- The fixed barrel of a tumbler lock. Without the key it must hold the plug against 2 N m.
- Datum: lock axis and rear face; heights forward, y up.
- Plug: 11.85 across at height 4.9, widening 0.5 degrees a side to its head at 19.75. Its rear land is 10.8 across, with an O-ring of 1.5 mm cord at height 1.9, on a groove floor 8.5 across.
- Tumblers: five, 5.4 wide and 10.4 high, at heights 6.1 to 17.3. With the key in they are centred. Without it they drop 1.2 mm; as it passes, some rise 1.5.
- Carrier: bore 17.7 at height 5.8, narrowing 1 degree a side to a lip at 19.6. From 3.6 to 5.8 an O-ring 17 x 1.5 seals in a bore of 19.8. A slot 2.7 wide, 2.1 deep, crosses the rear to x ±13.
- The front is hosed.
- 20,000 a year.

Small grooves must catch the tumblers, and two seals need true round faces, in little space. Zinc die casting gives that detail and the strength; nickel plating protects it from the hose water.

- **Tumbler grooves:** 5.9 mm wide. The lower one reaches 6.5 mm from the axis, and dropped tumblers reach 6.4, so they lock in it. The upper one reaches 7.1, for those that rise as the key passes. Once the plug turns, the round bore keeps the tumblers in and traps the key.
- **Plug bore:** 12 mm, widening to the front with the draft, so the plug's taper fits it evenly.
- **Seal bore:** 11.0 mm and reamed after casting. It squeezes the 1.5 mm cord to (11 - 8.5) / 2 = 1.25. A 20 degree cone leads the ring in.
- **Ribs:** two, 2.5 mm wide, reaching x ±12. At their tips, 2 N m gives 2000 / 24 = 83 N each.
- **Shoulder:** 19.7 mm across, it backs the outer O-ring.

The model, in CadQuery:

```python
"""Lock shell."""

from math import radians, tan
import cadquery as cq

DRAFT, FULL_DRAFT = 0.5, 1
PLAY = 0.1
BORE, SHELL_D, SHELL_L, LEAD_IN = 12, 17.6, 19.6, 20
RIB_X = 12
RIB_W = 2.5
RIB_L = 2
GLAND_D = 19.7
GLAND_Z = (3.6, 5.8)
KEY_SEAT = 21.5
SEAL_BORE = 11
SEAL_BORE_L = 3.1
TUMBLER_W = 5.4
TUMBLER_H = 10.4
TUMBLER_DROP = 1.2
HIGH, LOW, FIRST_CUT, CUT_PITCH = 2.5, 1, -4.2, 2.8
CODE = (HIGH, LOW, HIGH, LOW, HIGH)
CUT_X = [FIRST_CUT - CUT_PITCH * i for i in range(len(CODE))]

cone_end = SEAL_BORE_L + (BORE - SEAL_BORE) / 2 / tan(radians(LEAD_IN))
bore_top = BORE / 2 + (SHELL_L - cone_end) * tan(radians(DRAFT))

shell = cq.Workplane("XY").circle(SHELL_D / 2).extrude(SHELL_L, taper=FULL_DRAFT)
gland = cq.Workplane("XY").circle(GLAND_D / 2).extrude(GLAND_Z[0], taper=FULL_DRAFT)
ribs = cq.Workplane("XY").rect(2 * RIB_X, RIB_W).extrude(RIB_L, taper=FULL_DRAFT)

# reliefs even out the wall
top = cq.Workplane("XY", origin=(0, 0, SHELL_L))
relief_x = TUMBLER_W / 2 + 1.4
relief_l = SHELL_L - GLAND_Z[1] - 1
wall = top.circle(BORE / 2 + 1.2).extrude(-relief_l, taper=-FULL_DRAFT)
reliefs = (
    top.pushPoints([(side * (relief_x + SHELL_D) / 2, 0) for side in (1, -1)])
    .rect(SHELL_D - relief_x, 2 * SHELL_D)
    .extrude(-relief_l, taper=FULL_DRAFT)
    .cut(wall)
)

bore = (
    cq.Workplane("XZ")
    .polyline(
        [
            (0, 0),
            (SEAL_BORE / 2, 0),
            (SEAL_BORE / 2, SEAL_BORE_L),
            (BORE / 2, cone_end),
            (bore_top, SHELL_L),
            (0, SHELL_L),
        ]
    )
    .close()
    .revolve(360, (0, 0), (0, 1))
)

# the tumblers lock in the lower groove, and rise into the upper one as the key passes
groove_h = TUMBLER_H + TUMBLER_DROP + HIGH - LOW + 0.5
grooves = (
    top.center(0, -TUMBLER_H / 2 - TUMBLER_DROP - PLAY + groove_h / 2)
    .rect(TUMBLER_W + 0.5, groove_h)
    .extrude(KEY_SEAT + CUT_X[-1] - 1 - SHELL_L, taper=DRAFT)
)

result = shell.union(gland).union(ribs).cut(reliefs).cut(bore).cut(grooves)
```
